A strap holds a padded plate against the thigh. This fitting joins one end of the strap to the plate and must come off by hand. Datum: the end of the plate's window that lies toward the strap.

- The plate's seat is flat and 2.4 mm thick, and ends 8.9 mm from the datum on the strap's side. On the seat's outer face its window runs 12 mm back from the datum and is 22.4 mm wide. The window's end walls lean 30°, so on the inner face both ends lie 1.4 mm nearer the strap.
- Behind the window there is 4.9 mm of depth, measured from the seat's outer face.
- The strap is 47 mm wide and 1.2 mm thick. It turns round the fitting and back on itself, and pulls with up to 40 N, away from the window and in toward the thigh, at 60° to the seat.
- A cloth facing, 35.5 × 41 mm, is bonded on the outside and needs its edge protected.
- It must not come loose while the strap is slack.
- Sweat, rain and frequent handling.
- 12,000 a year.

The strap always pulls one way, so I let that pull do the locking. A 22 mm wide hook drops through the window and slides toward the strap until its foot lies behind the seat. A 0.8 mm pip then drops into the window's other end and holds the clasp when the strap is slack. The hook reaches 4.2 mm deep.

Of the strap's 40 N, 20 N draw the hook home and 35 N press the bar toward the thigh. The clasp then rocks on the seat's end, 15.1 mm from the bar, and the hook's foot holds it 7.5 mm behind that end with 35 × 15.1 / 7.5 = 70 N. The hook's 2 mm web sees 70 × 2.5 / 14.7 = 12 MPa in bending, and the clasp's 2.2 mm plate sees 35 × 15.1 / 39.5 = 13 MPa over the seat's end. Glass-filled nylon carries both.

The strap turns round a 5 mm bar, between ears 47.6 mm apart. Under 40 N the bar sees 40 × 47.6 / 8 / 12.3 = 19 MPa. Glass-filled nylon carries that and can be moulded in one piece with the hook. The bar has a knob at each end.

An opening in the 2.2 mm plate above the hook's foot lets the mould reach through, so the undercut needs no slide. The cloth covers this opening, and a rim 1 mm high guards the cloth's edge.

The part in FreeCAD (millimetres):

```python
"""Strap clasp. Hooks into the cuff plate's window and slides toward the strap until its pip drops in.

x points toward the strap and z away from the thigh. The datum is at x = 1, and the seat's outer face at z = 0.
"""

import FreeCAD as App
import Part
from FreeCAD import Vector

CUFF_WALL = 2.4
HOOK_WINDOW = (-11, 1)
HOOK_WIDTH = 22
CLASP_FROM, CLASP_TO, CLASP_HEIGHT, CLASP_T, CLASP_PIP, BAR_AT, CLASP_BAR, BAR_LENGTH, EAR_ROOT = -22, 20.5, 49, 2.2, 0.8, 25, 5, 57, 9
BAR_KNOB = 6.5
FACE_FROM = -16
FACE_HEIGHT = 41
FACE_CORNER = 7
THIGH_STRAP = 47


def upright_edges(shape, x):
    return [e for e in shape.Edges if e.BoundBox.ZLength > 0.5 and abs(e.CenterOfMass.x - x) < 1e-3]


def prism(points, direction):
    return Part.Face(Part.makePolygon(points + points[:1])).extrude(direction)


def face_outline(grow=0.0):
    length, width = CLASP_TO - 1 - FACE_FROM + 2 * grow, FACE_HEIGHT + 2 * grow
    block = Part.makeBox(length, width, 1, Vector(FACE_FROM - grow, -width / 2, CLASP_T))
    block = block.makeFillet(FACE_CORNER + grow, upright_edges(block, FACE_FROM - grow))
    return block.makeFillet(max(1 + grow, 0.5), upright_edges(block, CLASP_TO - 1 + grow))


web_end, under = HOOK_WINDOW[1] - 0.1, CUFF_WALL + 0.2
inner, tip = THIGH_STRAP / 2 + 0.3, BAR_AT + CLASP_BAR / 2 + 0.8
ear = [(EAR_ROOT, CLASP_HEIGHT / 2), (CLASP_TO, BAR_LENGTH / 2), (tip, BAR_LENGTH / 2), (tip, inner), (CLASP_TO + 0.8, inner), (CLASP_TO, inner - 2)]

half = [(CLASP_FROM, CLASP_HEIGHT / 2)] + ear
outline = half + [(x, -y) for x, y in reversed(half)]
plate = prism([Vector(x, y, 0) for x, y in outline], Vector(0, 0, CLASP_T))
plate = plate.makeFillet(2, upright_edges(plate, CLASP_FROM) + upright_edges(plate, tip))

rim = face_outline(1.6).cut(face_outline(0.2))
rim = rim.common(Part.makeBox(60, 60, 10, Vector(CLASP_TO - 60, -30, 0)))

knob_y = BAR_LENGTH / 2 - 2
bar = Part.makeCylinder(CLASP_BAR / 2, BAR_LENGTH - 4, Vector(BAR_AT, -knob_y, CLASP_T / 2), Vector(0, 1, 0))
knobs = [Part.makeSphere(BAR_KNOB / 2, Vector(BAR_AT, way * knob_y, CLASP_T / 2)) for way in (1, -1)]

hook = [(web_end - 2, 0), (web_end - 1.9, -under - 1.6), (web_end + 4.4, -under - 1.6), (web_end + 4.4, -under), (web_end, -under), (web_end, 0)]
pip = [(HOOK_WINDOW[0] + 0.2, 0), (HOOK_WINDOW[0] + 1, -CLASP_PIP), (HOOK_WINDOW[0] + 1.6, -CLASP_PIP), (HOOK_WINDOW[0] + 3.4, 0)]

clasp = plate
for piece in [rim, bar] + knobs:
    clasp = clasp.fuse(piece).removeSplitter()
for profile in (hook, pip):
    points = [Vector(x, -HOOK_WIDTH / 2, z) for x, z in profile]
    clasp = clasp.fuse(prism(points, Vector(0, HOOK_WIDTH, 0))).removeSplitter()

clasp = clasp.cut(Part.makeBox(5, HOOK_WIDTH + 1, CLASP_T, Vector(web_end, -(HOOK_WIDTH + 1) / 2, 0)))

result = clasp.removeSplitter()
Part.show(result)
```
